- Limits how far a discharge reed opens in a refrigeration compressor, and clamps the reed's root.
- Datum: centre of the M4 clamping screw, on the reed's upper face.
- Reed: spring strip 0.38 mm thick, fatigue limit 840 MPa, 9 mm wide at the root. The port's centre is 29 mm ahead of the screw. The reed should open 2 to 3 mm there.
- A 2.5 mm pin, 5.3 mm behind the screw, stands 2.6 mm above the datum face and must keep reed and stop from turning.
- The next reed's screw is 14.6 mm to the side. The two reeds lean 11 degrees to each other and are closest at their tails.
- Struck 24 times a second in hot discharge gas at up to 28 bar.
- Eight in each machine: 48,000 a year.

The reed wraps itself onto this part, so the curve sets the reed's stress. At 840 MPa the strip could follow a radius of 206,000 × 0.38 / (2 × 840) = 47 mm. I give the face that it meets 82 mm, which bends it to only 480 MPa and leaves margin for the blow.

The stop is flat for 5 mm past the screw, where it clamps. It then curves up through 7 degrees and runs on straight to 34 mm, past the port's centre. There the reed opens 2.3 mm.

Steel C45 strip, 1.9 mm thick, is stamped and bent in one progressive tool, which 48,000 a year pay for. The tool has to overbend to allow for springback.

At 9 mm wide it covers the reed's root and leaves 4 mm to its neighbour at the tails. The tail is a fork with a 2.6 mm slot that straddles the pin, so one screw is enough.

CAD program (FreeCAD, mm):

```python
"""Reed stop."""

from math import cos, radians, sin, tan
import FreeCAD as App
import Part
from FreeCAD import Vector

REED_L = 29
STOP_T = 1.9
STOP_BEND = 7
STOP_R = 80
STOP_FLAT = 5
STOP_CORNER = STOP_FLAT + STOP_R * tan(radians(STOP_BEND / 2))  # where the stop's two straights meet
REED_HOLE = 4.2
REED_TAIL = 6.8
REED_PIN_X = -5.3
FORK_W = 2.6


def reed_fork():
    r = FORK_W / 2
    x = -REED_TAIL - 1  # open past the tail
    a, b = Vector(x, -r, 0), Vector(REED_PIN_X, -r, 0)
    c, d = Vector(REED_PIN_X, r, 0), Vector(x, r, 0)
    wire = Part.Wire([
        Part.LineSegment(a, b).toShape(),
        Part.Arc(b, Vector(REED_PIN_X + r, 0, 0), c).toShape(),
        Part.LineSegment(c, d).toShape(),
        Part.LineSegment(d, a).toShape(),
    ])
    return Part.Face(wire).extrude(Vector(0, 0, STOP_T))


bend = radians(STOP_BEND)
rise = (REED_L + 5 - STOP_CORNER) * tan(bend)
bend_x = STOP_CORNER - (STOP_R + STOP_T / 2) * tan(bend / 2)  # where the bend starts


def bend_point(radius, angle):
    return Vector(bend_x + radius * sin(angle), 0, STOP_R + STOP_T - radius * cos(angle))


# half the thickness, square to the raised end
dx, dz = STOP_T / 2 * sin(bend), STOP_T / 2 * cos(bend)
tip_x, tip_z = REED_L + 5, STOP_T / 2 + rise

p1 = Vector(-REED_TAIL, 0, 0)
p2 = Vector(bend_x, 0, 0)
p3 = bend_point(STOP_R + STOP_T, bend)
p4 = Vector(tip_x + dx, 0, tip_z - dz)
p5 = Vector(tip_x - dx, 0, tip_z + dz)
p6 = bend_point(STOP_R, bend)
p7 = Vector(bend_x, 0, STOP_T)
p8 = Vector(-REED_TAIL, 0, STOP_T)

profile = Part.Wire([
    Part.LineSegment(p1, p2).toShape(),
    Part.Arc(p2, bend_point(STOP_R + STOP_T, bend / 2), p3).toShape(),
    Part.LineSegment(p3, p4).toShape(),
    Part.LineSegment(p4, p5).toShape(),
    Part.LineSegment(p5, p6).toShape(),
    Part.Arc(p6, bend_point(STOP_R, bend / 2), p7).toShape(),
    Part.LineSegment(p7, p8).toShape(),
    Part.LineSegment(p8, p1).toShape(),
])

stop = Part.Face(profile).extrude(Vector(0, 2 * 4.5, 0)).translated(Vector(0, -4.5, 0))
stop = stop.cut(Part.makeCylinder(REED_HOLE / 2, 3))
stop = stop.cut(reed_fork())

result = stop
Part.show(result)
```
